Each drive of a therapy robot needs a part that closes its barrel and gives the output side a mounting face. Heights are from the upper face of the reducer's flange.

- The reducer's flange is 84 mm across and 7 mm thick. Twelve M3 screws on a 74 mm circle go through it into the housing below, and must clamp this part too.
- Above the flange the reducer's body is 64 mm across. Its output turns at 13 mm, and what is bolted to it must run free.
- The housing's 106 mm mounting flange lies 47 mm below. The space down to it should be covered.
- A rope bracket or a stop ring is held by six M4 screws on a 76 mm circle, at ±15, ±45 and ±105° from one of the M3 screws.
- Rope pull on the bracket: up to 2.1 kN.
- Indoor use, in sight; 200 a year.

Two jobs meet here: a stiff ring that takes the bracket's load, and a cover that takes none. I turn both in one piece from 6061-T6 tube, 90 mm across, and anodise it.

- The ring is 12 mm high, so its face stays 1 mm below the turning output.
- A recess 84.4 mm wide and 3 mm deep drops over the reducer's flange and centres the sleeve.
- The twelve M3 heads sink 4 mm into the face, so the bracket lies flat over them.
- The six M4 threads sit midway between the M3 screws and are 8.2 mm deep, about two diameters. They stay blind in the 12 mm ring.
- Below the ring the wall thins to 1.2 mm, since it only covers. It ends 0.3 mm above the housing's flange, so the sleeve seats on the reducer alone.

CAD program (OpenSCAD, mm):

```openscad
// Drive sleeve. z = 0 is the underside of the housing's mounting flange; the reducer's flange lies from SEAT_Z = 46 to its upper face at z = 53.

$fn = 96;
eps = 0.01;

PITCH = 0.7;  // M4, ISO 261 coarse
CLEAR = 3.4;  // M3, ISO 273 medium

function polar(radius, angle) = [radius * cos(angle), radius * sin(angle)];
function circle_of(radius, count, start = 0) =
    [for (k = [0 : count - 1]) polar(radius, start + k * 360 / count)];

FLANGE_T = 6;
SEAT_Z = 46;
SLEEVE_D = 90;
SLEEVE_WALL = 1.2;
SLEEVE_SINK = 4;
GEAR_OD = 84;    // flange diameter
GEAR_FT = 7;     // flange thickness
GEAR_PCD = 74;   // flange bolt circle
GEAR_N = 12;     // flange screws
GEAR_BODY = 64;  // body diameter below and above the flange, h7 below
GEAR_OUTZ = 20;  // output face above the seat
OUT_Z = SEAT_Z + GEAR_OUTZ;
BRACKET_PCD = 76;
BRACKET_SCREWS = [-105, -45, -15, 15, 45, 105];

// Holes go down from z = 0.
module drilled(spots, d, depth) {
    for (at = spots)
        translate([at[0], at[1], -depth - eps])
            cylinder(d = d, h = depth + 2 * eps);
}

module recessed(spots, d, depth) {
    for (at = spots)
        translate([at[0], at[1], -depth])
            cylinder(d = d, h = depth + eps);
}

module tapped(spots, m, depth) {
    // The drill that goes first, and how deep its full diameter goes.
    core = m - PITCH;
    deep = depth + 3 * PITCH;
    for (at = spots)
        translate([at[0], at[1], 0])
            rotate_extrude()
                polygon([
                    [0, eps], [0, -deep - 0.3 * core], [core / 2, -deep],
                    [core / 2, -depth], [m / 2, -depth], [m / 2, eps]
                ]);
}

GEAR_SCREWS = circle_of(GEAR_PCD / 2, GEAR_N);
SLEEVE_TOP = OUT_Z - 1;
SLEEVE_FOOT = FLANGE_T + 0.3;
SLEEVE_PROFILE = [
    [SLEEVE_D / 2, SLEEVE_FOOT],
    [SLEEVE_D / 2, SLEEVE_TOP - 1],
    [SLEEVE_D / 2 - 1, SLEEVE_TOP],
    [GEAR_BODY / 2 + 0.2, SLEEVE_TOP],
    [GEAR_BODY / 2 + 0.2, SEAT_Z + GEAR_FT],
    [GEAR_OD / 2 + 0.2, SEAT_Z + GEAR_FT],
    [GEAR_OD / 2 + 0.2, SEAT_Z + GEAR_FT - 3],
    [SLEEVE_D / 2 - SLEEVE_WALL, SEAT_Z + GEAR_FT - 4],
    [SLEEVE_D / 2 - SLEEVE_WALL, SLEEVE_FOOT]
];
BRACKET_SPOTS = [for (t = BRACKET_SCREWS) polar(BRACKET_PCD / 2, t)];

module sleeve_holes() {
    drilled(GEAR_SCREWS, CLEAR, SLEEVE_TOP - SEAT_Z - GEAR_FT);
    recessed(GEAR_SCREWS, 6.2, SLEEVE_SINK);
    tapped(BRACKET_SPOTS, 4, 8.2);
}

difference() {
    rotate_extrude($fn = 288)
        polygon(SLEEVE_PROFILE);
    translate([0, 0, SLEEVE_TOP])
        sleeve_holes();
}
```
